Design the visible skin of a slim, hollow table leg. From its lower edge as datum, a top plate with a 185 × 25 mm end is welded on at 640 mm, and a cap with a rubber glide closes the bottom. On one broad side a flat closing sheet reaches up to 619 mm; a horizontal arm enters the leg through the 21 mm left above it. The leg carries up to 1,250 N, gets kicked, and stands on floors that are wet-mopped, so it may not chip or rust. It should look bright, with no seam on its show face. 2,400 a year.

Paint would chip here, so the skin is stainless 316, polished to a mirror after welding. It is a channel folded from one 1.2 mm sheet: a 185 mm face with two 25 mm sides, 640 mm tall. The show face is therefore unbroken, and the closing sheet fits between the sides, which puts the long seams on the edges where they can be ground and polished.

All three walls run to full height, so the top plate lands on them, and the open side gives the arm its way in. The section is about 280 mm², so 1,250 N presses it with under 5 MPa. The inside bend radius is 1.2 mm, one thickness, which a press brake folds without special tools. The outside corners come out at 2.4 mm.

The model, in CadQuery:

```python
"""Blade shell."""

import cadquery as cq

FRAME_Z = 655
BEARER_T = 8
BLADE_W = 185
BLADE_T = 25
SKIN = 1.2
SKIN_BEND = 2 * SKIN
GLIDE_T = 3
LEG_TOP = FRAME_Z - BEARER_T
HEAD_T = 4
BLADE_H = LEG_TOP - HEAD_T - GLIDE_T

cavity = (
    cq.Workplane("XY")
    .box(BLADE_W - 2 * SKIN, BLADE_T - SKIN, BLADE_H, centered=(True, False, False))
    .edges("|Z").edges(">Y")
    .fillet(SKIN)
)

shell = (
    cq.Workplane("XY")
    .box(BLADE_W, BLADE_T, BLADE_H, centered=(True, False, False))
    .edges("|Z").edges(">Y")
    .fillet(SKIN_BEND)
    .cut(cavity)
)

result = shell
```
